- Fixed under a robot's inner arm, it limits the shoulder's swing.
- Datum: the shoulder's axis and the arm's underside. The lug is centred on the arm's centreline, on the elbow side.
- Arm: aluminium 6063, 11 mm thick there.
- Below, a fixed plate lies 6 mm under the arm. A track in it, 20 mm wide on a radius of 80 mm, has its floor 14 mm under the arm.
- Soft steel rings, 21 mm across, stand in the track at ±158.8° from straight ahead. Contact must come at ±132.3°.
- Load: 3.8 kN along the track at the drive's peak, either way; about 40 kN once, if the drive runs away and crushes a ring.
- 400 a year, indoors.

Contact at 132.3° fixes the length. The ring's edge lies 7.5° before its centre, so the lug extends 158.8 - 7.5 - 132.3 = 19° to each side. It follows the track's curve, 18 mm wide, with 1 mm free on each side.

It must outlast the rings, so it is milled from C45 bar and zinc plated. Of its 16.5 mm height, 3 mm sits in a pocket in the arm and 13.5 mm hangs down, 0.5 mm clear of the track's floor. The pocket takes the push: 3,800 / (18 × 3) = 70 MPa, which 6063 bears.

Two M8 screws, 7.5° to each side of centre, hold it up. Their heads sink 9 mm, so nothing drags in the track.

At 40 kN the pocket's end alone would see 740 MPa and yield, so the screws must share that load. A crash test has to show that the lug stays on.

The model, in CadQuery:

```python
"""Stop lug. x and y from the shoulder's axis; z = 0 is the lug's lower face, 13.5 mm under the arm's underside."""

import math
import cadquery as cq

CLEAR = {3: 3.4, 4: 4.5, 5: 5.5, 6: 6.6, 8: 9, 10: 11}
SINK_DEPTH = 9
STOP_TRACK_R = 80
LUG_W = 18
LUG_H = 16.5
LUG_R = 3
LUG_ANGLE = 19
LUG_SCREW_ANGLE = 7.5
LUG_SINK_D = 13.5


def on_circle(pcd, angles):
    return [(pcd / 2 * math.cos(math.radians(a)), pcd / 2 * math.sin(math.radians(a))) for a in angles]


LUG_SCREWS = on_circle(2 * STOP_TRACK_R, (90 - LUG_SCREW_ANGLE, 90 + LUG_SCREW_ANGLE))


def lug_outline():
    """A stretch of the stop's track, on +y."""
    inner, outer = (
        on_circle(2 * STOP_TRACK_R + s * LUG_W, (90 - LUG_ANGLE, 90, 90 + LUG_ANGLE)) for s in (-1, 1)
    )
    return (
        cq.Workplane("XY")
        .moveTo(*inner[0])
        .threePointArc(inner[1], inner[2])
        .lineTo(*outer[2])
        .threePointArc(outer[1], outer[0])
        .close()
    )


lug = (
    lug_outline()
    .extrude(LUG_H)
    .edges("|Z")
    .fillet(LUG_R)
)
lug = lug.cut(cq.Workplane("XY").pushPoints(LUG_SCREWS).circle(CLEAR[8] / 2).extrude(LUG_H))
lug = lug.cut(cq.Workplane("XY").pushPoints(LUG_SCREWS).circle(LUG_SINK_D / 2).extrude(SINK_DEPTH))

result = lug
```
